We need the wheel that both carries and steers a die cart; the wheels on the cart's other side do not steer. It runs on a flat steel rail head 50 mm wide, whose sides are free for 25 mm down and 40 mm outward, but for the heads of the track's anchor bolts: these stand 6.4 mm high on the bottom of that space, from 13 mm outward. The axle's centre lies 125 mm above the rail. The axle's seat is 49.99 mm in diameter, with a key 14 mm wide and 56 mm long that stands 3.5 mm proud. A shoulder and a spacer hold the wheel between faces 84 mm apart. Keep within 58 mm of the wheel's middle to either side and 165 mm of the axle's centre upward.

Load is 18 kN rolling and 28 kN standing. The drive may put its full 580 N m on one wheel. Speed is 150 mm/s, indoors, with dust and oil. Twelve a year.

The axle height fixes the tread at 250 mm. Since this wheel alone steers, I give it a flange on both sides: a groove 54 mm wide leaves 2 mm of play each way on the 50 mm head. The flanges are 280 mm across, so they reach 15 mm down beside the rail and stay 10 mm above the bottom of the free space. They pass over the edges of the bolt heads with 10 - 6.4 = 3.6 mm to spare. Each is 15 mm thick, which brings the wheel to the 84 mm between its shoulders.

At 28 kN the line contact sees 0.418 x sqrt(28,000 x 206,000 / (125 x 50)) = about 400 MPa, which 42CrMo4 carries easily. The key presses its way with 580 / 0.025 = 23 kN on 42 x 3.5 mm, or 158 MPa.

At a dozen a year I turn it from a solid blank, bore it 50 mm and cut a keyway 3.8 mm deep through the full width. The flange rims are chamfered 2 mm.

CAD program (CadQuery, mm):

```python
"""Guide wheel."""

import cadquery as cq

LEAD_IN = 1
WHEEL_D = 250
WHEEL_W = 84
FLANGE_D = 280
GROOVE_W = 54
WHEEL_SEAT = 50
WHEEL_KEY = (14, 9, 56, 5.5, 3.8)


def keyway(key, bore, width):
    return cq.Workplane("XY").box(bore / 2 + key[4], key[0], width, centered=(False, True, True))


def wheel(*tread):
    """A wheel with that rim (r, z), from one face to the other."""
    half, bore = WHEEL_W / 2, WHEEL_SEAT / 2
    return (
        cq.Workplane("XZ")
        .polyline([*tread, (bore + LEAD_IN, half), (bore, half - LEAD_IN), (bore, LEAD_IN - half), (bore + LEAD_IN, -half)])
        .close()
        .revolve(360, (0, 0, 0), (0, 1, 0))
        .cut(keyway(WHEEL_KEY, WHEEL_SEAT, WHEEL_W))
    )


r, rim, half, groove = WHEEL_D / 2, FLANGE_D / 2, WHEEL_W / 2, GROOVE_W / 2

result = wheel((rim - 2, -half), (rim, 2 - half), (rim, -groove), (r, -groove), (r, groove), (rim, groove), (rim, half - 2), (rim - 2, half))
```
